Insulate a motor's stator core from its winding. One piece goes on each end, so 40,000 a year.

The core is 84 mm across, 40 mm long, with a 36 mm bore. Its twelve slots run from 22.3 to 39.2 mm radius between parallel-sided 5.6 mm teeth, and open outwards through 3 mm mouths. A needle winds 86 turns of 0.6 mm wire on each tooth. Then a polyester strip, 8.5 mm wide and 0.35 mm thick, shuts each mouth from within. The coils lie between 23.7 and 37.4 mm radius and stand 8 mm beyond each core face.

At one end, five 1.5 mm pins with knurled feet must stand firmly at 39.7 mm radius, at -38.5, -21.5, -8.5, 8.5 and 21.5° from a slot's centreline.

Magnets turn at 42.7 mm radius. The supporting tube swells to 19.5 mm radius just beyond the core at the pin end. There is 12 mm free beyond the core at the pin end and 15 mm at the other, where a rotating floor, 2.5 mm thick, has 3 mm drain holes at 17 mm radius. Keep their spray off the coils.

Expect 392 V, condensation, and up to 130 °C in the winding. The material must not feed a fire.

Both ends take the same moulding in flame-retardant PA6, so one mould serves. Six slot sleeves end in tongues and six in sockets, by turns. With the second cap turned by one slot, each tongue enters a socket for 3.2 mm, so no straight gap leads from wire to steel at mid-length.

The sleeves reach 21.6 mm into the core and have 0.5° of draft. Their walls thin from about 1.3 mm at the cap to 1.0 mm before the lap, where each layer is 0.4 to 0.5 mm. That leaves about 110 mm² a slot for 172 wires with 49 mm² of copper.

The 1.2 mm end ring stops at 41.8 mm radius, 0.9 mm short of the magnets. Twelve guards, reaching 6 mm beyond the core, keep the coils from sliding off the teeth. A round baffle reaches 11.5 mm, 3.5 mm beyond the coils, and stands between them and the drains. The drains let spray through at up to 50° from the axis, and even the steepest meets the rim. From about 38° it would clear a 9 mm baffle and wet the coils. The taller one still leaves 0.5 mm at the pin end and 3.5 mm before the rotating floor.

Five 4 mm posts have 1.48 mm blind bores, which grip the pins by 0.02 mm.

The part in build123d (millimetres):

```python
"""End cap. Its slot sleeves end in tongues and sockets by turns, which lap into those of the other cap."""

import math
from build123d import *

SLOTS = 12
STACK_D = 84
TOOTH_W, SLOT_IN, SLOT_OUT, SLOT_MOUTH = 5.6, 22.3, 39.2, 3
CAP_T, CAP_R, SLEEVE_T, SLEEVE_L, GUARD_H = 1.2, (20, 41.8), 1.4, 17.6, 6
LAP_L, LAP_AT, LAP_PLAY, BAFFLE_R, BAFFLE_H = 4, 0.72, 0.02, 23.4, 11.5
COIL_R = (23.7, 37.4)
PIN_D = 1.5
PIN_R = 39.7
PIN_GRIP = 0.02
PHASE_ANGLES, PROTECTOR_ANGLES = (-38.5, -21.5, -8.5), (8.5, 21.5)  # of their pins


def tan(angle):
    return math.tan(math.radians(angle))


def polar(r, angle):
    return r * math.cos(math.radians(angle)), r * math.sin(math.radians(angle))


PINS = [polar(PIN_R, a) for a in PHASE_ANGLES + PROTECTOR_ANGLES]


def outline(points):
    """A face through corners (x, y) or (x, y, radius)."""
    with BuildSketch(mode=Mode.PRIVATE) as sketch:
        with BuildLine():
            Polyline(*[p[:2] for p in points], close=True)
        make_face()
        for x, y, radius in (p for p in points if len(p) == 3):
            fillet(sketch.vertices().sort_by_distance((x, y))[0], radius)
    return sketch.sketch


def turned(points, mode=Mode.ADD):
    """Revolves corners (r, z) or (r, z, radius) about the z axis."""
    return revolve(Plane.XZ * outline(points), Axis.Z, mode=mode)


def posts(places, d, z, height, taper=0, mode=Mode.ADD):
    """Round posts or holes from z, upward or (negative height) downward."""
    with BuildSketch(Plane.XY.offset(z), mode=Mode.PRIVATE) as sketch:
        with Locations(*places):
            Circle(d / 2)
    extrude(sketch.sketch, height, taper=taper, mode=mode)


def tube(outer_d, inner_d, z, height, mode=Mode.ADD):
    turned([(inner_d / 2, z), (outer_d / 2, z), (outer_d / 2, z + height), (inner_d / 2, z + height)], mode)


def slot(inset=0):
    """One slot between two parallel-sided teeth, on the x axis."""
    half = lambda x: x * tan(180 / SLOTS) - (TOOTH_W / 2 + inset) / math.cos(math.pi / SLOTS)
    a, b = SLOT_IN + inset, SLOT_OUT - inset
    return outline([(a, -half(a)), (b, -half(b)), (b, half(b)), (a, half(a))])


with BuildPart() as tongue:
    extrude(slot(0.05), -SLEEVE_L, taper=0.5)
    extrude(Pos(0, 0, -SLEEVE_L) * slot(LAP_AT + LAP_PLAY), -LAP_L, taper=0.5)
with BuildPart() as socket:
    extrude(slot(0.05), -SLEEVE_L - LAP_L, taper=0.5)
    extrude(Pos(0, 0, -SLEEVE_L) * slot(LAP_AT - LAP_PLAY), -LAP_L, taper=-0.5, mode=Mode.SUBTRACT)
with BuildPart() as room:
    extrude(Pos(0, 0, CAP_T) * slot(SLEEVE_T), -SLEEVE_L - LAP_L - CAP_T, taper=-0.5)
    with BuildSketch(Plane.XY.offset(CAP_T)):
        with Locations((STACK_D / 2, 0)):
            Rectangle(12, SLOT_MOUTH)
    extrude(amount=-SLEEVE_L - LAP_L - CAP_T, taper=-0.5)
with BuildPart() as cap:
    tube(2 * CAP_R[1], 2 * CAP_R[0], 0, CAP_T)
    with PolarLocations(0, SLOTS // 2):
        add(tongue.part)
        add(socket.part, rotation=(0, 0, 360 / SLOTS))
    with PolarLocations(0, SLOTS):
        add(room.part, mode=Mode.SUBTRACT)
    with BuildSketch(Plane.XY.offset(CAP_T)):  # guards keep the coils on the teeth
        with PolarLocations(COIL_R[1] + 1, SLOTS, 180 / SLOTS):
            Rectangle(1.2, 13)
    extrude(amount=GUARD_H - CAP_T, taper=1)
    turned([(BAFFLE_R - CAP_T, CAP_T), (BAFFLE_R, CAP_T), (BAFFLE_R - 0.15, BAFFLE_H), (BAFFLE_R - CAP_T + 0.15, BAFFLE_H)])  # screens them from the drains
    posts(PINS, 4, CAP_T, GUARD_H - CAP_T, 1)
    posts(PINS, PIN_D - PIN_GRIP, CAP_T, GUARD_H, mode=Mode.SUBTRACT)

result = cap.part
```
